The user starts a small petrol engine by this grip on the end of the starter rope.

- Rope: braided nylon, 4 mm, ending in a knot 10.6 mm across that must be hidden from the fingers.
- Pull: 200 N, by one gloved hand with the fingers on both sides of the rope.
- At rest a spring draws the grip against a steel rope guide, 13 mm across with a rounded mouth. The fingers must still get behind the grip.
- The housing leaves 20 mm free on one side of the rope's line. Its round wall also stands behind one half of the grip: 40 mm from the rope, and level with it, the wall is 8 mm further out than the guide's mouth. It slopes out by another 1 mm for every 2 mm towards the side with the 20 mm.
- Sun, petrol, oil and cold.
- 200,000 a year.

A T-shape puts the pull between the fingers: a bar 80 mm long, 20 mm wide and 15 mm deep, on a short stem. The bar's underside starts 25 to 29 mm from the parked end, so gloved fingers fit behind it. Level with the rope, the housing's wall takes up to 8 mm of this behind one half of the bar, which leaves 29 - 8 = 21 mm at that end. The wall slopes, so at the bar's far edge, 9 mm past the rope's line, it takes 8 + 9 / 2 = 12.5 mm and leaves 16.5 mm. A 16 mm fingertip in a 2 mm glove needs 20 mm, and goes in from the open side, where the gap is wider. At that end it gets only just past the middle of the bar. A thicker glove is tight there until the grip leaves the guide. A 12 mm radius joins stem and bar. At 10 mm to each side of the rope, the grip clears the housing.

It is moulded in polypropylene, which stands splashes of petrol and oil. The plain grade turns brittle in frost and in the sun, so it must be an impact copolymer, black and UV-stabilised. A solid bar would sink and cool slowly, so the handle is cored from its outer face to 2.5 mm walls. Two cross ribs, 20 mm to each side of the rope, stiffen the bar.

The knot drops into the hollow stem and seats on its floor, round a 5 mm hole. It bears on about 69 mm², so 200 N gives 3 MPa. The stem's nose is 16.5 mm wide, which covers the guide.

CAD program (FreeCAD, mm):

```python
"""Handle."""

import math

import FreeCAD as App
import Part
from FreeCAD import Vector

LEAST_DRAFT = 0.6
ROPE_HOLE_D = 5
HANDLE_L, HANDLE_W, HANDLE_H, HANDLE_NOSE, HANDLE_BAR, HANDLE_WALL, HANDLE_RIB_X = 80, 20, 44, 16.5, 15, 2.5, 20


def prism(points, direction):
    return Part.Face(Part.makePolygon(points + points[:1])).extrude(direction)


def handle_body():
    nose, end, bar = HANDLE_NOSE / 2, HANDLE_L / 2, HANDLE_H - HANDLE_BAR
    half = [(nose, 0), (nose + 2, bar - 4), (end - 0.5, bar), (end, HANDLE_H)]
    outline = half + [(-x, z) for x, z in reversed(half)]
    front = prism([Vector(x, -HANDLE_W, z) for x, z in outline], Vector(0, 2 * HANDLE_W, 0))
    front = front.makeFillet(12, [e for e in front.Edges if abs(e.CenterOfMass.z - (bar - 4)) < 0.1])
    front = front.makeFillet(9, [e for e in front.Edges if abs(e.CenterOfMass.z - bar) < 0.1])
    outline = [(-nose, 0), (nose, 0), (HANDLE_W / 2, HANDLE_H), (-HANDLE_W / 2, HANDLE_H)]
    side = prism([Vector(-HANDLE_L, y, z) for y, z in outline], Vector(2 * HANDLE_L, 0, 0))
    handle = front.common(side).Solids[0]
    # the long edges on both sides, without those of the bottom and the top
    edges = [
        e for e in handle.Edges
        if abs(e.CenterOfMass.y) > 1 and 0.1 < e.CenterOfMass.z < HANDLE_H - 0.1
    ]
    handle = handle.makeFillet(6, edges).Solids[0]
    bottom = min(handle.Faces, key=lambda f: f.CenterOfMass.z)
    return handle.makeFillet(2.8, bottom.Edges).Solids[0]


def rib(x):
    z0 = HANDLE_H - HANDLE_BAR - 4
    z1 = z0 + HANDLE_BAR + 3
    foot = 1.8 / 2
    tip = foot - (z1 - z0) * math.tan(math.radians(LEAST_DRAFT))
    outline = [(x - foot, z0), (x + foot, z0), (x + tip, z1), (x - tip, z1)]
    return prism([Vector(px, -HANDLE_W / 2, pz) for px, pz in outline], Vector(0, HANDLE_W, 0))


body = handle_body()
top = max(body.Faces, key=lambda f: f.CenterOfMass.z)
shell = body.makeThickness([top], -HANDLE_WALL, 1e-4, True, False, 0, 0)

# the ribs end within the thickness of the walls and the floor
rib_y, rib_z, corner = (HANDLE_W - HANDLE_WALL) / 2, HANDLE_H - HANDLE_BAR - HANDLE_WALL / 2, 3
half = [(rib_y - corner, rib_z), (rib_y, rib_z + corner), (rib_y, HANDLE_H)]
rib_outline = half + [(-y, z) for y, z in reversed(half)]
rib_space = prism([Vector(-HANDLE_L / 2, y, z) for y, z in rib_outline], Vector(HANDLE_L, 0, 0))
ribs = [rib(x).common(rib_space).Solids[0] for x in (-HANDLE_RIB_X, HANDLE_RIB_X)]

rope_hole = Part.makeCylinder(ROPE_HOLE_D / 2, 2 * HANDLE_WALL)

result = shell.multiFuse(ribs).cut(rope_hole)
Part.show(result)
```
